Design the spindle that carries the gripper of a picking robot and is turned by a small reducer. Heights are from the tool face, upward.

- Gripper: ISO 9409-1-25-4-M4, with four M4 on a 25 mm circle, a 16 mm centring recess and a 4 mm pin at 45°.
- Bearings 20 × 32 × 7 at 14.5 to 21.5 and 27 to 34 mm; a 1.2 mm circlip goes above them.
- A lip seal for a 22 mm shaft, at 8.5 to 12.5 mm. The fixed housing ends at 8 mm.
- Reducer: fixed face at 40 mm. Its 10 mm shaft ends at 19.5 mm and carries a 3 mm key from 29.75 up, standing 6.2 mm off the axis.
- Two taper locking rings, 10 × 13 × 4.5, grip the shaft. An M14 × 1 screw, 11.5 mm long with a plain 4 mm nose, draws them tight from the tool side.

Peak torque 9 N m, pull 180 N, 1,800°/s. A 4 mm gauge pin must find its zero at the rim, 45° counterclockwise from the key as seen from above. 200 a year.

Bearings outside and locking rings inside leave a wall of only 3.5 mm, and 3 mm over part of the thread. The rings press outward, and a seal lip rubs further down. So this is stainless 420, turned from bar, hardened to about 50 HRC, ground on the journal and the seal's track, and blackened. Left soft, it would soon be grooved by the lip.

The journal is 20.01 mm, a light press for the inner rings, and ends on a 22 mm shoulder that is also the seal's track. A groove at 34 mm takes the circlip, which carries the 180 N pull.

Inside, a 13 mm bore stops at 29.5 mm. The two rings bear against that step, and the M14 × 1 thread below them runs from 8 to 18.5 mm. Above the step a 10 mm bore with a 3 mm keyway takes the shaft. The key clears its groove by 0.1 mm on top.

The flange is 36 mm across and 7.5 mm thick, so it turns 0.5 mm below the housing. Its M4 holes and the pin's hole are 6.7 mm deep and stay blind, which keeps dirt off the seal. Only 0.8 mm is left above them, and an ordinary drill's point is 1 mm long or more, so they are drilled short and finished flat with an end mill. A 4 mm groove in the rim takes the gauge pin.

The model, in build123d:

```python
"""Tool spindle. z points up, with the tool face at z = -57.5, and the keyway faces +x."""

import math
from build123d import *

TAP_DRILL = {3: 2.5, 4: 3.3, 5: 4.2, 6: 5, 8: 6.8, 10: 8.5, 16: 14}
LEAD_IN = 0.5
TOOL_GAUGE_D = 4
SPINDLE_BEARING, SPACER_L, LOWER_BEARING_Z = (20, 32, 7), 5.5, -43  # 6804
SPINDLE_SEAL = (22, 28, 4)
SPINDLE_TOP = -20
CLIP_GROOVE = 19
CLIP_SLOT = 1.3
SEAT_PRESS = 0.01
TOOL_Z, TOOL_D, TOOL_T = -57.5, 36, 7.5
TOOL_PCD, TOOL_SCREW, TOOL_THREAD, TOOL_DRILLED, TOOL_PIN, TOOL_PIN_H = 25, 4, 5.5, 6.7, 4, 6  # ISO 9409-1-25-4-M4, the largest pattern that this face takes
TOOL_RECESS = 16
TOOL_RECESS_H = 8
LOCK_D, LOCK_L, LOCK_Z, LOCK_SETS = 13, 4.5, -28, 2  # slit taper locking rings 10 x 13 grip the reducer's shaft without play, with 13 N m
SHAFT_KEY = 3
KEYWAY_TO = 6.3
PRESSER_D = 14
PRESSER_PITCH = 1
PRESSER_NOSE_L = 4
WRIST_TURN = 135
WRIST_SHAFT = 10


def sin(angle):
    return math.sin(math.radians(angle))


def cos(angle):
    return math.cos(math.radians(angle))


def polar(d, count, start=0):
    """Points evenly spaced on a circle of diameter d."""
    return [(d / 2 * cos(start + 360 * k / count), d / 2 * sin(start + 360 * k / count)) for k in range(count)]


def turned(point, angle):
    x, y = point
    return (x * cos(angle) - y * sin(angle), x * sin(angle) + y * cos(angle))


def outline(corners):
    """A face from corners (x, y) or (x, y, radius)."""
    with BuildSketch(mode=Mode.PRIVATE) as sketch:
        Polygon(*[c[:2] for c in corners], align=None)
        for x, y, radius in [c for c in corners if len(c) > 2 and c[2]]:
            fillet(sketch.vertices().sort_by_distance((x, y, 0))[0], radius)
    face = sketch.sketch.face()
    return face if face.normal_at().Z > 0 else -face


def section(points):
    """The half section (radius, height) of a round piece."""
    return Plane.XZ * outline(points)


def drills(plane, points, d, depth):
    """Plain holes that enter against the plane's normal."""
    return [Solid.make_cylinder(d / 2, depth, Plane(plane.from_local_coords(p), z_dir=-plane.z_dir)) for p in points]


def above(z):
    return Plane.XY.offset(z)


def below(z):
    """Looks up from under z; a point (x, y) on it lies at (x, -y)."""
    return Plane((0, 0, z), x_dir=(1, 0, 0), z_dir=(0, 0, -1))


TOOL_GAUGE_AT = (0, TOOL_D / 2)  # the housing's gauge groove; SPINDLE_GAUGE_AT turns it into the spindle's frame, 45 degrees from the keyway
UPPER_BEARING_Z = LOWER_BEARING_Z + SPINDLE_BEARING[2] + SPACER_L
CLIP_Z = UPPER_BEARING_Z + SPINDLE_BEARING[2]
PRESSER_Z = LOCK_Z - LOCK_SETS * LOCK_L
SPINDLE_THREAD = (TOOL_Z + TOOL_RECESS_H, PRESSER_Z - PRESSER_NOSE_L + 2 * PRESSER_PITCH)
SPINDLE_GAUGE_AT = turned(TOOL_GAUGE_AT, 90 - WRIST_TURN)
TOOL_SCREWS, TOOL_PIN_AT = polar(TOOL_PCD, 4), polar(TOOL_PCD, 1, 45)[0]


def spindle_profiles():
    """The stretches of the half section, from the mouth of the bore round the outside."""
    seat, track, rim, recess, neck, edge = (SPINDLE_BEARING[0] + SEAT_PRESS) / 2, SPINDLE_SEAL[0] / 2, TOOL_D / 2, TOOL_RECESS / 2, TOOL_Z + TOOL_T, LEAD_IN
    return (
        [(WRIST_SHAFT / 2, SPINDLE_TOP - edge), (WRIST_SHAFT / 2 + edge, SPINDLE_TOP)],
        [(seat - edge, SPINDLE_TOP), (seat, SPINDLE_TOP - edge)],
        [(seat, CLIP_Z + CLIP_SLOT), (CLIP_GROOVE / 2, CLIP_Z + CLIP_SLOT), (CLIP_GROOVE / 2, CLIP_Z), (seat, CLIP_Z)],
        [(seat, LOWER_BEARING_Z), (track - edge / 2, LOWER_BEARING_Z), (track, LOWER_BEARING_Z - edge), (track, neck), (rim, neck), (rim, TOOL_Z + edge), (rim - edge, TOOL_Z)],
        [(recess + edge, TOOL_Z), (recess, TOOL_Z + edge), (recess, TOOL_Z + TOOL_RECESS_H), (LOCK_D / 2, TOOL_Z + TOOL_RECESS_H), (LOCK_D / 2, LOCK_Z), (WRIST_SHAFT / 2, LOCK_Z)],
    )


def stepped(*steps):
    """Cylinders (diameter, from, to) on the z axis."""
    return [Solid.make_cylinder(d / 2, z1 - z0, above(z0)) for d, z0, z1 in steps]


with BuildPart() as spindle:
    revolve(section(sum(spindle_profiles(), [])), Axis.Z)
    add(stepped((PRESSER_D, *SPINDLE_THREAD)) + drills(above(TOOL_Z + TOOL_T), [SPINDLE_GAUGE_AT], TOOL_GAUGE_D, TOOL_T), mode=Mode.SUBTRACT)
    with BuildSketch(above(LOCK_Z)):
        Rectangle(KEYWAY_TO, SHAFT_KEY, align=(Align.MIN, Align.CENTER))
    extrude(amount=SPINDLE_TOP - LOCK_Z, mode=Mode.SUBTRACT)
    face = below(TOOL_Z)
    add(drills(face, TOOL_SCREWS, TOOL_SCREW, TOOL_THREAD) + drills(face, TOOL_SCREWS, TAP_DRILL[TOOL_SCREW], TOOL_DRILLED), mode=Mode.SUBTRACT)
    add(drills(face, [TOOL_PIN_AT], TOOL_PIN, TOOL_PIN_H) + drills(face, [TOOL_PIN_AT], TOOL_PIN - 0.2, TOOL_DRILLED), mode=Mode.SUBTRACT)

result = spindle.part
```
